On a drone that dives to 3 m, a cable leaves a sealed case and enters a hose that keeps it dry. This fitting stands on the case's lid and turns the cable from vertical to horizontal. z = 0 is the lid's outer face, with the fitting's axis at x = y = 0.
- Lid: 3.5 mm thick, 16.2 mm hole. A recess 19.4 mm wide holds a 16 x 1.5 mm O-ring, which the fitting must cover. An M16 x 1.5 nut, 3 mm thick, goes on from inside.
- Hose barb: points to +x at z = 63. It has 8 mm of M10 x 1 thread and seals on a washer 13.4 mm across and 1 mm thick, which needs a flat face.
- Cable: 4 mm thick, bend radius 12 mm.
- Another post, with a 25 mm foot, stands at (6, -35).
- Ten a year.

The difficulty is the side port: the washer needs a flat, the barb needs thread, and the cable needs room to bend, all within a slim post. I turn it from ABS, then drill and tap it.

The foot is 26 mm in diameter and covers the O-ring's recess. Below it, a 7.5 mm spigot passes the lid and nut; its thread starts after a 2.5 mm relief. Above, the post narrows from 22 to 21 mm and ends at z = 73.

At the port, a 14 mm seat is sunk to x = 7.8, where it is flat under the whole washer. A straight 9.2 mm bore would leave only 7.8 - 4.6 = 3.2 mm of thread. I lean the bore by 3° away from the port. At z = 63 it has moved 3.7 mm, which leaves 6.9 mm of thread for the 7 mm that the barb brings past its washer. The far wall is still about 2 mm thick.

CAD program (FreeCAD, mm):

```python
"""Upper hose post."""

import math

import FreeCAD as App
import Part
from FreeCAD import Vector

DRILL_POINT = 118
PORT_D = 16
PORT_L = 7.5
PORT_RELIEF_D = 13.6
PORT_RELIEF = 2.5
POST_BORE = 9.2
POST_MOUTH = 1
BORE_LEAN = 3
UPPER_POST = (26, 22, 21, 73)
UPPER_SOCKET = 63
POST_FOOT_H, POST_FLARE, POST_EDGE = 2, 10, 4
NIPPLE_D = 10
NIPPLE_PITCH = 1
NIPPLE_FACE_D = 14
NIPPLE_SUNK = 3.2
TAP_PAST = 3  # the port is tapped through into the bore, past the post's axis


def half_section(corners):
    """The section (radius, z) of a round piece."""
    points = [Vector(r, 0, z) for r, z in corners]
    return Part.Face(Part.makePolygon(points + points[:1]))


def blind_hole(d, depth, core, pilot):
    """A hole from z = 0 downward: d to its depth, then the drill's core and point."""
    point = core / 2 / math.tan(math.radians(DRILL_POINT / 2))
    step = [(d / 2, -depth), (core / 2, -depth)] if d > core else []
    section = half_section([(0, 0), (d / 2, 0), *step, (core / 2, -pilot), (0, -pilot - point)])
    return section.revolve(Vector(0, 0, 0), Vector(0, 0, 1), 360)


def make_post(sizes, bore_end, lean=0):
    """A hollow post that stands on z = 0, with a threaded spigot through the lid. Its bore may lean toward -x."""
    foot, waist, top, height = sizes
    section = half_section([
        (0, -PORT_L), (PORT_D / 2 - 1, -PORT_L), (PORT_D / 2, 1 - PORT_L), (PORT_D / 2, -PORT_RELIEF), (PORT_RELIEF_D / 2, -PORT_RELIEF), (PORT_RELIEF_D / 2, 0),
        (foot / 2, 0), (foot / 2, POST_FOOT_H), (waist / 2, POST_FLARE), (top / 2, height), (0, height)])
    post = section.revolve(Vector(0, 0, 0), Vector(0, 0, 1), 360)
    rim = [e for e in post.Edges if isinstance(e.Curve, Part.Circle) and abs(e.CenterOfMass.z - height) < 1e-4]
    post = post.makeFillet(POST_EDGE, rim)

    bore = blind_hole(POST_BORE, bore_end + PORT_L, POST_BORE, bore_end + PORT_L)
    bore.Placement = App.Placement(Vector(0, 0, -PORT_L), App.Rotation(Vector(0, 1, 0), 180 - lean))
    mouth = Part.makeCone(POST_BORE / 2 + POST_MOUTH, POST_BORE / 2 - POST_MOUTH, 2 * POST_MOUTH, Vector(0, 0, -PORT_L))
    return post.cut(bore).cut(mouth)


def nipple_seat(sizes):
    return sizes[1] / 2 - NIPPLE_SUNK


sizes = UPPER_POST
socket = UPPER_SOCKET

tapped = nipple_seat(sizes) + TAP_PAST
seat = Vector(nipple_seat(sizes), 0, socket)
port = blind_hole(NIPPLE_D, tapped, NIPPLE_D - NIPPLE_PITCH, tapped + NIPPLE_PITCH)
port.Placement = App.Placement(seat, App.Rotation(Vector(0, 1, 0), 90))
face = Part.makeCylinder(NIPPLE_FACE_D / 2, 2 * NIPPLE_SUNK, seat, Vector(1, 0, 0))

post = make_post(sizes, socket + NIPPLE_D / 2, BORE_LEAN)
result = post.cut(face).cut(port).removeSplitter()
Part.show(result)
```
